Every one of 20,000 air cylinders a year needs its type and pressure rating printed where a fitter can read them. The place is the anodised top face of the barrel, flat over 33 mm across and 58 mm along, with no holes in it. The print must survive greasy fingers, wiping and 5 to 60 °C for the life of the cylinder. The cylinder sits in a tight space between other tooling, so the marking may add no more than 0.5 mm to its height.

I use printed, self-adhesive PET film, which stands grease and wiping better than paper. A steel-rule die cuts it cheaply at this volume.

At 20 x 30 mm it leaves about 6.5 mm of bare face on each side and 14 mm at each end, so it can be stuck on by hand without a jig and still lie wholly on the flat. The corners are rounded to 1.5 mm, because a sharp corner is where a label starts to peel. The film is 0.1 mm thick, well inside the height allowed.

CAD program (build123d, mm):

```python
"""Label."""

from build123d import *

LABEL_W = 20
LABEL_L = 30
LABEL_R = 1.5
LABEL_T = 0.1

with BuildPart() as label:
    with BuildSketch():
        RectangleRounded(LABEL_W, LABEL_L, LABEL_R)
    extrude(amount=LABEL_T)

result = label.part
```
